A battery toy's hollow polystyrene base needs a cover that keeps children's fingers off the wiring. From the base's middle, the cover lies in a recess of about 191.7 x 223.7 mm whose seat is 4 mm above the floor; it must leave free four 10 mm rubber feet at (±64, ±94), and a battery door centred at (31, -34) that measures 74.4 x 92 mm, with 11 mm round-ended ears reaching 110 mm overall. Bosses for 2.9 mm tapping screws end 31.5 mm above the floor at (-75, -62), (79, -62), (-75, 52), (0, 52) and (79, 52), the hollow is 181.7 mm wide 4 mm above the seat, and the yearly need is 20,000.

The bosses end 27.5 mm above the seat, so the cover has to reach up to them. Five hollow posts do this. Each has a 1.5 mm wall and a 2 mm end under the boss, and the screw goes down inside it. A 9.5 mm screw is then enough, and its head is sunk well out of reach.

I mould the cover in HIPS, like the base. The plate is 1.6 mm thick and 191.2 x 223.2 mm, which leaves about 0.3 mm all round in the recess. Door and feet get 0.4 mm of clearance.

So thin and wide a plate would bend under a thumb. A rim 1.2 mm thick and 4 mm high runs round it, 181 mm wide, and also leads the cover into the hollow. Posts, rim and screw wells all lie along the opening direction, so pins form the wells and no slide is needed.

CAD program (FreeCAD, mm):

```python
"""Base cover. It lies on the step inside the base's lip, round the battery door and the feet.

The base's middle is at x = -9, y = 36, and the floor at z = 0.
"""

import math
import FreeCAD as App
import Part
from FreeCAD import Vector

BASE_TOP = 46
WALL = 2                        # of the base's lip beside the recess, and of each post's end
M3_CLEAR = 3.4
WELL_D = 6.6
WELL_WALL = 1.5
BASE_AT, BASE_W, BASE_L, BASE_SLOPE, BASE_R, BASE_WALL = (-9, 36), 180, 212, 3.5, 6, 2.5
BASE_LIP = 4.5
BASE_LIP_SPAN = (1.5, 6.5)
CEILING = BASE_TOP - BASE_WALL
BAY_AT = (22, 2)
BAY_W = 70.4
BAY_L = 88
DOOR_EAR = 5.5
DOOR_BOSS_D = 11
COVER_T, COVER_TOP, COVER_PLAY, COVER_RIM, COVER_BOSS_H = 1.6, BASE_LIP_SPAN[1] - BASE_WALL, 0.4, (1.2, 4), 12      # the cover shuts in all wiring
COVER_SCREWS = ((-84, -26), (70, -26), (-84, 88), (-9, 88), (70, 88))
FEET = [(BASE_AT[0] + sx * 64, BASE_AT[1] + sy * 94) for sx in (-1, 1) for sy in (-1, 1)]
FOOT_D = 10
DRAFT = 2


def post(at, way, d, length, draft):
    """A round post or hole from a place along a way, which narrows by its draft."""
    tip = d / 2 - length * math.tan(math.radians(draft))
    return Part.makeCone(d / 2, tip, length, Vector(*at), Vector(*way))


def rounded_rectangle(at, w, l, r, z):
    """A wire round a middle, at a height."""
    x, y = w / 2 - r, l / 2 - r
    k = r * math.sqrt(0.5)

    def p(px, py):
        return Vector(at[0] + px, at[1] + py, z)

    return Part.Wire([edge.toShape() for edge in (
        Part.LineSegment(p(-x, -y - r), p(x, -y - r)),
        Part.Arc(p(x, -y - r), p(x + k, -y - k), p(x + r, -y)),
        Part.LineSegment(p(x + r, -y), p(x + r, y)),
        Part.Arc(p(x + r, y), p(x + k, y + k), p(x, y + r)),
        Part.LineSegment(p(x, y + r), p(-x, y + r)),
        Part.Arc(p(-x, y + r), p(-x - k, y + k), p(-x - r, y)),
        Part.LineSegment(p(-x - r, y), p(-x - r, -y)),
        Part.Arc(p(-x - r, -y), p(-x - k, -y - k), p(-x, -y - r)),
    )])


def slot(at, length, d, z):
    """A wire along y, with the length between the centres of its ends."""
    y, r = length / 2, d / 2

    def p(px, py):
        return Vector(at[0] + px, at[1] + py, z)

    return Part.Wire([edge.toShape() for edge in (
        Part.LineSegment(p(r, -y), p(r, y)),
        Part.Arc(p(r, y), p(0, y + r), p(-r, y)),
        Part.LineSegment(p(-r, y), p(-r, -y)),
        Part.Arc(p(-r, -y), p(0, -y - r), p(r, -y)),
    )])


def block(at, w, l, r, z, height, draft):
    """A rounded block that narrows upwards by its draft."""
    inset = height * math.tan(math.radians(draft))
    return Part.makeLoft([
        rounded_rectangle(at, w, l, r, z),
        rounded_rectangle(at, w - 2 * inset, l - 2 * inset, r - inset, z + height),
    ], True, True)


def door_opening(grow, z, height):
    """The door's plate and its two ears, wider towards the top."""
    plate = block(BAY_AT, BAY_W + 4 + 2 * grow, BAY_L + 4 + 2 * grow, 3 + grow, z, height, -DRAFT)
    length, d = BAY_L + 2 * DOOR_EAR, DOOR_BOSS_D + 2 * grow
    spread = height * math.tan(math.radians(DRAFT))
    ears = Part.makeLoft([slot(BAY_AT, length, d, z), slot(BAY_AT, length, d + 2 * spread, z + height)], True, True)
    return [plate, ears]


def cover_wells():
    """The holes that the cover's screws go down."""
    return [post((*at, CEILING - COVER_BOSS_H - WALL), (0, 0, -1), WELL_D, BASE_TOP, -0.6) for at in COVER_SCREWS]


seat, (rim_t, rim_h), joint = BASE_SLOPE + BASE_LIP - WALL - COVER_PLAY, COVER_RIM, CEILING - COVER_BOSS_H
bottom = COVER_TOP - COVER_T

cover = block(BASE_AT, BASE_W + 2 * seat, BASE_L + 2 * seat, BASE_R, bottom, COVER_T, DRAFT)
for opening in door_opening(COVER_PLAY, bottom, COVER_T):
    cover = cover.cut(opening)
for at in FEET:
    cover = cover.cut(post((*at, bottom), (0, 0, 1), FOOT_D + 2 * COVER_PLAY, COVER_T, -DRAFT))

# a rim stiffens it, and leads it in
rim = block(BASE_AT, BASE_W + 1, BASE_L + 1, BASE_R + 1, COVER_TOP, rim_h, DRAFT)
rim = rim.cut(block(BASE_AT, BASE_W + 1 - 2 * rim_t, BASE_L + 1 - 2 * rim_t, BASE_R + 1 - rim_t, COVER_TOP, rim_h, -DRAFT))

bosses = [post((*at, joint), (0, 0, -1), WELL_D + 2 * WELL_WALL, joint - COVER_TOP, -0.6) for at in COVER_SCREWS]
cover = cover.multiFuse([rim] + bosses).removeSplitter()

for well in cover_wells():
    cover = cover.cut(well)
for at in COVER_SCREWS:
    cover = cover.cut(Part.makeCylinder(M3_CLEAR / 2, BASE_TOP, Vector(*at, 0)))

result = cover
Part.show(result)
```
